The hollow rear column of a balance needs a cover that closes its back, carries the main circuit board and holds the sockets. Measure x from the centre plane and z from the bench. The column's back is 179.8 wide and runs from z 82 to 314.5, with walls about 2 thick at the edge. Its bosses for 3.5 mm tapping screws are at x ±30, z 100 and 297. The board is 70 wide, from z 115 to 255, and stands on four press-in standoffs with 4.2 shanks at x ±30, z 137 and 250. Its D-sub has a flange of 30.8 x 12.5, centred at (0, 137). A barrel socket with an 8 mm neck sits at (55, 125). The board gives off up to 3 W, which must get out at the top, and its beeper must be heard outside. Indoor use, 10 to 30 °C. We build 3,000 a year.

This is a flat panel with many holes, so I cut it by laser from 1 mm 5052 aluminium and paint it. No bend is needed, because the column's edge supports it nearly all round. At 179 x 231.5 mm it stays just inside the column's outline, and the corners have a 2 mm radius.

The four screw holes are 4 mm, which leaves 0.25 mm all round a 3.5 mm screw. The standoffs press into 4.2 mm holes, so board and cover go in as one unit. The D-sub's opening is 31 x 13 mm and clears its flange, and the barrel socket's hole is 8.2 mm. Warm air rises, so nine upright slots, 24 x 3 mm, sit at z 272, just above the board's top edge. Together they open about 630 mm². Without an inlet below the board, these slots would have to let air in as well as out: to carry off 3 W by themselves, they would need air inside about 80 °C warmer than the room. So five more slots of the same size, 8 mm apart and centred at x 0, z 100, let air in between the lower screw bosses. They bring that down to about 30 °C, without counting the heat that leaves through the sheet.

The part in CadQuery (millimetres):

```python
"""Rear cover, laid flat: y is the height above the bench, z = 0 the outer face. Seen from behind, x runs to the left."""

import cadquery as cq

DECK_Z = 82
COLUMN_HALF = 90.5
COLUMN_TOP = 314.5
COVER_SCREWS = [(x, z) for x in (-30, 30) for z in (100, 297)]
BOARD_Z = 115
BOARD_SCREWS = [(x, y) for x in (-30, 30) for y in (22, 135)]
SERIAL_Y = 22
SERIAL_PORT = (31, 13)
VENTS, VENT_PITCH, VENT_SIZE, VENT_Z = 9, 8, (24, 3), 272  # slots above the board let its warmth and the beeper's sound out
INLETS, INLET_Z = 5, 100  # slots of the same size and pitch below the board let air in
JACK = (55, 125)  # 5.5 x 2.1 barrel socket in the cover: x, z

cover = (
    cq.Workplane("XY")
    .center(0, (DECK_Z + COLUMN_TOP) / 2)
    .rect(2 * COLUMN_HALF - 2, COLUMN_TOP - DECK_Z - 1)
    .extrude(1)
    .edges("|Z")
    .fillet(2)
)
cover = (
    cover.faces(">Z")
    .workplane(origin=(0, 0, 0))
    .pushPoints(COVER_SCREWS)
    .hole(2 * 2)
    .pushPoints([(x, BOARD_Z + y) for x, y in BOARD_SCREWS])  # for the standoffs
    .hole(2 * 2.1)
)

serial_port = (
    cq.Workplane("XY", origin=(0, BOARD_Z + SERIAL_Y, 0))
    .rect(*SERIAL_PORT)
    .extrude(1)
    .edges("|Z")
    .fillet(1.5)
)
vents = (
    cq.Workplane("XY", origin=(0, VENT_Z, 0))
    .rarray(VENT_PITCH, 1, VENTS, 1)
    .slot2D(*VENT_SIZE, angle=90)
    .extrude(1)
)
inlets = (
    cq.Workplane("XY", origin=(0, INLET_Z, 0))
    .rarray(VENT_PITCH, 1, INLETS, 1)
    .slot2D(*VENT_SIZE, angle=90)
    .extrude(1)
)
jack = cq.Workplane("XY").moveTo(*JACK).circle(4.1).extrude(1)

result = cover.cut(serial_port).cut(vents).cut(inlets).cut(jack)
```
